- Takes 31 N·m at 3,600 rpm from a single-cylinder engine to a cutter and a generator.
- Datum: the pulley's lower end, measured up the vertical crankshaft.
- Crankshaft: 25.4 mm, key 6.35 mm square and 50 mm long; shoulder 35 mm across at 66 mm; tip at 0.5 mm. A 36 mm washer and bolt clamp from below.
- Belts: XPA. Generator belt at 10 mm; two cutter belts at 38 and 53 mm.
- Cutter: 2,250 rpm on a 160 mm datum diameter. Generator: 4,500 rpm on 80 mm.
- For fitting belts, the cutter's pulley comes close: nothing may exceed a radius of 56 mm.
- Dust and clippings get in. One per machine, 300 a year.

Both speeds ask for the same size: 160 × 2,250 / 3,600 = 100 mm, and 80 × 4,500 / 3,600 = 100 mm. So one piece with three equal grooves drives everything. Its rim is 105.5 mm across, within the 56 mm radius.

I turn it from C45. The single cylinder drives the key in pulses, and grit on the belts wears the grooves. Grooves and bore are cut in one chucking so they run true; then the keyway is broached and the piece zinc plated.

At this diameter SPA grooves have a 34° angle. They are 12.7 mm wide and 13.8 mm deep, at the three belt heights.

The rim is 63 mm long. A nose, 42 mm across and 3 mm long, carries on to the shaft's shoulder. The total of 66 mm leaves the shaft's tip 0.5 mm inside, so the washer clamps the pulley.

CAD program (CadQuery, mm):

```python
"""Engine pulley."""

from math import radians, tan
import cadquery as cq

ENGINE_SHAFT_D = 25.4
ENGINE_KEY = (6.35, 6.35, 50)
ENGINE_PULLEY_D = 100  # datum diameters
GROOVE_W, GROOVE_DEPTH, GROOVE_RISE, GROOVE_EDGE = 12.7, 13.8, 2.75, 10  # SPA grooves to ISO 4183
GENERATOR_BELT_Z, CUTTER_BELT_Z = 197, (225, 240)  # a belt passes under the engine pulley and over the spindle pulley
PULLEY_Z, PULLEY_TOP, ENGINE_NOSE = GENERATOR_BELT_Z - GROOVE_EDGE, CUTTER_BELT_Z[1] + GROOVE_EDGE, 3


def half_section(points):
    """Radii and heights, upright for a revolve about z."""
    return cq.Workplane("XZ").polyline(points).close()


def stepped(bore, *steps, edge=0.5):
    """The half section of a round piece: its bore, then diameter and length step by step, with chamfered ends."""
    points, z = [], 0
    for d, length in steps:
        points += [(d / 2, z), (d / 2, z + length)]
        z += length
    first, last, b = points[0][0], points[-1][0], bore / 2
    outer = [(first - edge, 0), (first, edge), *points[1:-1], (last, z - edge), (last - edge, z)]
    return half_section(outer + [(b + edge, z), (b, z - edge), (b, edge), (b + edge, 0)])


def keyway_top(shaft_d, key):
    """How far from the axis a hub's keyway reaches: DIN 6885, and ASME B17.1 for the inch key."""
    return shaft_d / 2 + {8: 3.3, 6: 2.8, 6.35: 2.9}[key[0]]


def keyway(shaft_d, key):
    return cq.Workplane("XY").rect(2 * keyway_top(shaft_d, key), key[0]).extrude(1) if False else (
        cq.Workplane("XY").moveTo(keyway_top(shaft_d, key) / 2, 0).rect(keyway_top(shaft_d, key), key[0])
    )


def groove_angle(datum_d):
    return 38 if datum_d > 118 else 34


def groove(datum_d, z):
    r, foot = datum_d / 2 + GROOVE_RISE, GROOVE_W / 2 - GROOVE_DEPTH * tan(radians(groove_angle(datum_d) / 2))
    return half_section([(r, z - GROOVE_W / 2), (r, z + GROOVE_W / 2), (r - GROOVE_DEPTH, z + foot), (r - GROOVE_DEPTH, z - foot)])


def pulley(datum_d, width, hub, shaft_d, key, grooves):
    piece = stepped(shaft_d + 0.02, (datum_d + 2 * GROOVE_RISE, width), hub).revolve(360, (0, 0), (0, 1))
    for z in grooves:
        piece = piece.cut(groove(datum_d, z).revolve(360, (0, 0), (0, 1)))
    return piece.cut(keyway(shaft_d, key).extrude(width + hub[1]))


result = pulley(
    ENGINE_PULLEY_D, PULLEY_TOP - PULLEY_Z, (42, ENGINE_NOSE), ENGINE_SHAFT_D, ENGINE_KEY,
    [z - PULLEY_Z for z in (GENERATOR_BELT_Z, *CUTTER_BELT_Z)],
)
```
